Red lamps and an infrared receiver sit behind a toy robot's face, and this dark window hides them while letting both kinds of light through. Heights are from the axis of the hinged visor, x from the middle. The head is oval in plan, half width about 27 mm, depth 32.8 mm, with a superellipse power of 2.3, and domes over to a crown at +33.5. The opening in it runs from -6 to +11.5, up to 16.3 mm either side. Two 3 mm holes lie at x ±12.5, height +14.5. A chin ridge, 5.6 to 6 mm either side, ends at -9.1, and a brow ridge of 5.6 mm starts at +17.5. A jaw panel stands 1 mm proud of the head; its upper edge rises from -14.5 in the middle to -10.1 at x ±15.5. The visor's inside has a radius of 35.4 mm in the middle and reaches down to -9. Falls of 850 mm must not loosen the window. Yearly number: 100,000.

Smoked PC hides the board, passes red and infrared light and doesn't shatter in a fall. It is injection moulded.

The visor leaves little room over the head, so the lens is a skin 1.3 mm thick that follows the head's own surface at a gap of 0.1 mm. The mould's core has the shape of the face.

The outline is 40 mm wide at most and runs from -11.7 to +19.5. It overlaps the opening all round, so no edge of it shows. Notches 12.4 mm wide at top and bottom let the chin and brow ridges through.

Two pegs of 2.95 mm enter the head's 3 mm holes by 3 mm. They locate the lens, and their 0.05 mm gap suits a solvent bond, which leaves no screw or clip in view. The edges have 1.5° of draft, and lens and pegs leave the mould along one direction.

The part in CadQuery (millimetres):

```python
"""Face lens. The visor's axis lies at y = 0, z = 312.5; the face looks toward -y."""

import math
import cadquery as cq

DRAFT = 1.5
BOSS_DRAFT = 0.8
BOND = 0.05  # the gap of a solvent bond
PEG_D, PEG_GRIP, INLAY, INLAY_GAP = 3, 3, 1.3, 0.1
# Rows of the head: height, half width, depth to the front and fullness
HEAD = ((287, 19, 30.5, 2.3), (298, 25, 32.3, 2.3), (313, 27.4, 32.8, 2.3), (346, 27, 32.3, 2.2))
DOME = 31
FACE, FACE_END = ((6.2, 304), (6.2, 300.8), (15.5, 303.2), (20.3, 325, 4), (13, 331), (6.2, 332), (6.2, 329.3)), -22
FACE_PEG = (12.5, 327)


def tan(degrees):
    return math.tan(math.radians(degrees))


def both_sides(corners):
    """An outline from its +u half."""
    return [*corners, *((-u, *rest) for u, *rest in reversed(corners) if u)]


def outline(corners, level, inset=0.0):
    """A closed wire at y = level through corners (x, z) or (x, z, radius), drawn in by inset."""
    spots = [cq.Vector(c[0], c[1]) for c in corners]
    path = cq.Workplane("XZ", origin=(0, level, 0))
    for k, (spot, corner) in enumerate(zip(spots, corners)):
        into, out = (spot - spots[k - 1]).normalized(), (spots[(k + 1) % len(spots)] - spot).normalized()
        spot = spot + cq.Vector(-into.y - out.y, into.x + out.x) * (inset / (1 + into.dot(out)))
        if len(corner) > 2:
            bend, radius = into.getAngle(out), corner[2] - inset
            reach = radius * math.tan(bend / 2)
            start, end = spot - into * reach, spot + out * reach
            middle = spot + (out - into).normalized() * (radius / math.cos(bend / 2) - radius)
            path = path.lineTo(start.x, start.y).threePointArc((middle.x, middle.y), (end.x, end.y))
        else:
            path = path.lineTo(spot.x, spot.y) if k else path.moveTo(spot.x, spot.y)
    return path.close().val()


def interval(values, value):
    """The index of the last of the rising values that is not above a value."""
    return sum(v <= value for v in values) - 1


def running(steps):
    """The length covered before the first step and after each one."""
    run = [0]
    for step in steps:
        run.append(run[-1] + step)
    return run


def spaced(rows, run, count):
    """Rows evenly spaced along a run, its length up to each of the given rows."""
    spaced_rows = [rows[0]]
    for k in range(1, count):
        s = run[-1] * k / count
        i = interval(run, s)
        share = (s - run[i]) / (run[i + 1] - run[i])
        spaced_rows.append([u + (v - u) * share for u, v in zip(rows[i], rows[i + 1])])
    return [*spaced_rows, rows[-1]]


def section(past, tilt, slope, along, half, depth, full):
    """The front half of a cross-section, closed along the parting. It leans in by slope, the draft."""
    lean, fine = min(slope * depth, 0.6 * half), []
    for k in range(201):
        turn = k * math.pi / 200
        rise = math.sin(turn) ** (2 / full) if 0 < k < 200 else 0
        width = (half - lean * rise) * abs(math.cos(turn)) ** (2 / full)
        fine.append((width if k <= 100 else -width, depth * rise))
    run = running(math.dist(a, b) for a, b in zip(fine, fine[1:]))
    points = [cq.Vector(x, past - p, along + tilt * p) for x, p in spaced(fine, run, 14)]
    ways = [cq.Vector(-lean / depth, -up, tilt * up).normalized() * (run[-1] / 14) for up in (1, -1)]
    return cq.Wire.assembleEdges([
        cq.Edge.makeSpline(points, tangents=ways, parameters=list(range(15)), scale=False),
        cq.Edge.makeLine(points[-1], points[0]),
    ])


def spline(xs, ys):
    """The natural cubic spline through points, as a function that gives its value and its slope."""
    steps = [b - a for a, b in zip(xs, xs[1:])]
    rates = [(b - a) / h for a, b, h in zip(ys, ys[1:], steps)]
    bends = [0.0] * len(xs)
    for k in [*range(1, len(xs) - 1)] * 30:
        bends[k] = (6 * (rates[k] - rates[k - 1]) - steps[k - 1] * bends[k - 1] - steps[k] * bends[k + 1]) / (2 * (steps[k - 1] + steps[k]))

    def at(x):
        k = min(max(interval(xs, x), 0), len(steps) - 1)
        s, h, a, b = x - xs[k], steps[k], bends[k], bends[k + 1]
        start = rates[k] - h * (2 * a + b) / 6
        return ys[k] + s * (start + s * (a / 2 + s * (b - a) / (6 * h))), start + s * (a + s * (b - a) / (2 * h))
    return at


def stations(inset):
    """The sections of the head (along, half width, depth, full), evenly spaced on its surface."""
    columns = list(zip(*HEAD))
    curves = [spline(columns[0], column) for column in columns[1:]]
    first, last = columns[0][0] - inset, columns[0][-1] - inset
    reach = DOME - inset
    fine = []
    for k in range(401):
        along = first + (last - first) * (1 - math.cos(math.pi * k / 400)) / 2
        half, depth, full = (value - inward * inset * math.hypot(1, slope) for (value, slope), inward in zip((curve(along) for curve in curves), (1, 1, 0)))
        share, gone = 1, last - along
        if gone < reach:
            share = math.sqrt(max(1 - (1 - gone / reach) ** 2, 0))
        if share > 0.1:
            fine.append((along, half * share, depth * share, full))
    run = running(math.hypot(b[0] - a[0], max(abs(v - u) for u, v in zip(a[1:3], b[1:3]))) for a, b in zip(fine, fine[1:]))
    return spaced(fine, run, min(max(round(run[-1] / 4), 4), 32))


def body(inset=0.0, past=0.0):
    """The front half of the head, lofted. inset: drawn in by that much; past: reaching so far over the parting."""
    rows, wires = stations(inset), []
    for k, (along, half, depth, full) in enumerate(rows):
        a, b = rows[max(k - 1, 0)], rows[min(k + 1, len(rows) - 1)]
        steep = abs(b[1] - a[1]) / (b[0] - a[0])
        tilt = tan(DRAFT) * (1 - 2 * (along - rows[0][0]) / (rows[-1][0] - rows[0][0])) ** 3
        wires.append(section(past, tilt, tan(DRAFT) * min(math.hypot(1, steep), 2), along, half, depth + past, full))
    return cq.Workplane(obj=cq.Solid.makeLoft(wires))


def surface(x, z):
    """The level of the head's surface over a place."""
    line = cq.Edge.makeLine(cq.Vector(x, -1, z), cq.Vector(x, -60, z))
    return round(min(v.Y for v in line.intersect(body().val()).Vertices()), 1)


def inlay_pegs(x, z):
    """Pegs under a panel, which are bonded into the wall of the head."""
    r, tip = (PEG_D - BOND) / 2, surface(x, z) + PEG_GRIP
    foot = tip - 4
    return (
        cq.Workplane("XY", origin=(x, 0, z))
        .polyline([(0, tip), (r - 0.3, tip), (r, tip - 0.5), (r, foot), (r + 60 * tan(BOSS_DRAFT), foot - 60), (0, foot - 60)])
        .close()
        .revolve(360, (0, 0, 0), (0, 1, 0))
        .mirror("YZ", union=True)
    )


# The dark window in front of the eyes
panel = cq.Solid.makeLoft([outline(both_sides(FACE), level, -tan(DRAFT) * (level + 28)) for level in (FACE_END, -50)], True)
outside = body(-INLAY - INLAY_GAP, 0.25).intersect(cq.Workplane(obj=panel))
hollow = body(-INLAY_GAP, 1).cut(inlay_pegs(*FACE_PEG))

result = outside.cut(hollow)
```
